A spray hose runs under each of four drone arms and has to be kept in line. Design the holder, twelve to a machine, 2,400 a year.

The arm is a smooth round tube, 35 mm in diameter, in aluminium or carbon fibre, and must not be drilled. Its outer end is still open when the holder goes on. The hose is 8 mm outside, and its axis lies 33 mm below the tube's axis, parallel to it. It is threaded through afterwards and must be able to creep lengthwise when the arm folds.

Only the weight of a short length of wet hose hangs on it, plus the rotors' vibration. Sun, mist and crop chemicals reach it.

No drilling and an open tube end suggest a closed elastic ring that is slid on. It is moulded in TPU, which stretches, grips and does not scratch carbon fibre.

The ring's bore is 34.4 mm, so the 35 mm tube stretches it by 1.7 %. That holds it in place without a screw or a catch that vibration could open. Its wall is 1.5 mm.

A 3 mm web leads down to an eye on the hose's line. The eye is 8.4 mm wide, so the hose slides in it when the arm folds. Its wall is 1.5 mm as well, so the thin parts cool alike.

The holder is only 6 mm wide and has the same outline all through. A simple two-part mould, parted in the middle, makes it without slides.

CAD program (CadQuery, mm):

```python
"""Hose clip. A soft band that is stretched onto the arm, with an eye for the hose. Its axis is z, the eye lies toward -y."""

import cadquery as cq

TUBE_D = 35
HOSE_D, HOSE_DROP, HOSE_CLIP_W, HOSE_CLIP_GRIP = 8, 33, 6, 0.3

result = (
    cq.Workplane("XY")
    .circle(TUBE_D / 2 - HOSE_CLIP_GRIP + 1.5)
    .extrude(HOSE_CLIP_W / 2, both=True)
    .moveTo(0, -HOSE_DROP / 2)
    .rect(3, HOSE_DROP)
    .extrude(HOSE_CLIP_W / 2, both=True)
    .moveTo(0, -HOSE_DROP)
    .circle(HOSE_D / 2 + 1.7)
    .extrude(HOSE_CLIP_W / 2, both=True)
    .moveTo(0, -HOSE_DROP)
    .circle(HOSE_D / 2 + 0.2)
    .extrude(HOSE_CLIP_W / 2, combine="cut", both=True)
    .moveTo(0, 0)
    .circle(TUBE_D / 2 - HOSE_CLIP_GRIP)
    .extrude(HOSE_CLIP_W / 2, combine="cut", both=True)
)
```
